- Supports two five-pin DIN chassis sockets, MIDI in and through, at the rear left of an instrument's deck.
- Datum: the front one of two M4 deck holes; the other is 11 mm behind it.
- Sockets: one above the other in line with the holes, axes 26 and 57 mm above the deck, facing the rear. Their flanges seat 12 mm in front of the datum.
- Each socket has a body of 15.1 mm diameter, a flange 29.2 mm wide, and M3 screws 22.2 mm apart on a level line.
- Room: 27 mm toward the middle of the deck and 38 mm toward its edge.
- Pushing in a plug: up to 30 N.
- The wires leave from the front.
- Indoor use; one a year.

Plugs push forward on the sockets, so the bracket must resist being bent over its foot. An L of 1.9 mm stainless 304 does this with one fold, and the laser cuts all its openings at once.

The wall is 34 mm wide, which leaves 2.4 mm beside the sockets' flanges, and 76 mm high. The foot runs to the rear, under the plugs, and takes both M4 screws.

The weakest place is the line through the lower socket, where a 15.5 mm hole and two 3.4 mm holes leave 11.7 mm of metal. A 30 N push on the upper socket, 31 mm higher, gives 0.93 N·m on 11.7 x 1.9²/6 = 7.0 mm³, or 132 MPa. At the fold the full width carries about 80 MPa. Both are below the yield of about 205 MPa, so I add no rib.

The free corners are rounded to 3 mm, since hands reach round here to find the sockets.

The model, in FreeCAD:

```python
"""MIDI bracket. The origin is on the deck at the wall's front face, 14 mm in front of the datum hole; y points to the rear."""

import math

import FreeCAD as App
import Part
from FreeCAD import Vector

CLEAR = {3: 3.4, 4: 4.5, 5: 5.5, 6: 6.6, 8: 9, 10: 11}
SHEET_T, BEND_R, CORNER_R = 1.9, 2, 3
MIDI_BRACKET = (34, 76)
MIDI_FOOT = 32
MIDI_FOOT_SCREWS = (14, 25)
DIN_HEIGHTS, DIN_HOLE_D, DIN_SCREWS = (26, 57), 15.5, 22.2  # DIN 41524 chassis sockets


def bent_strip(height, foot, thickness=SHEET_T, radius=BEND_R):
    """The section of a bent sheet, from its outer height and foot length."""
    c = radius + thickness  # centre of the bend, and its outer radius
    outer_mid = c - c * math.sqrt(0.5)
    inner_mid = c - radius * math.sqrt(0.5)
    outer_bend = Part.Arc(Vector(0, 0, c), Vector(0, outer_mid, outer_mid), Vector(0, c, 0))
    inner_bend = Part.Arc(Vector(0, c, thickness), Vector(0, inner_mid, inner_mid), Vector(0, thickness, c))
    edges = [
        Part.LineSegment(Vector(0, 0, height), Vector(0, 0, c)).toShape(),
        outer_bend.toShape(),
        Part.LineSegment(Vector(0, c, 0), Vector(0, foot, 0)).toShape(),
        Part.LineSegment(Vector(0, foot, 0), Vector(0, foot, thickness)).toShape(),
        Part.LineSegment(Vector(0, foot, thickness), Vector(0, c, thickness)).toShape(),
        inner_bend.toShape(),
        Part.LineSegment(Vector(0, thickness, c), Vector(0, thickness, height)).toShape(),
        Part.LineSegment(Vector(0, thickness, height), Vector(0, 0, height)).toShape(),
    ]
    return Part.Face(Part.Wire(edges))


w, h = MIDI_BRACKET
section = bent_strip(h, MIDI_FOOT)
bracket = section.translated(Vector(-w / 2, 0, 0)).extrude(Vector(w, 0, 0))

corners = []
for e in bracket.Edges:
    p = e.CenterOfMass
    if abs(abs(p.x) - w / 2) < 1e-3 and (abs(p.z - h) < 1e-3 or abs(p.y - MIDI_FOOT) < 1e-3):
        corners.append(e)
bracket = bracket.makeFillet(CORNER_R, corners)

holes = [Part.makeCylinder(CLEAR[4] / 2, SHEET_T + 2, Vector(0, y, -1)) for y in MIDI_FOOT_SCREWS]
for z in DIN_HEIGHTS:
    holes.append(Part.makeCylinder(DIN_HOLE_D / 2, SHEET_T + 2, Vector(0, -1, z), Vector(0, 1, 0)))
    for x in (-DIN_SCREWS / 2, DIN_SCREWS / 2):
        holes.append(Part.makeCylinder(CLEAR[3] / 2, SHEET_T + 2, Vector(x, -1, z), Vector(0, 1, 0)))
bracket = bracket.cut(holes)

result = bracket
Part.show(result)
```
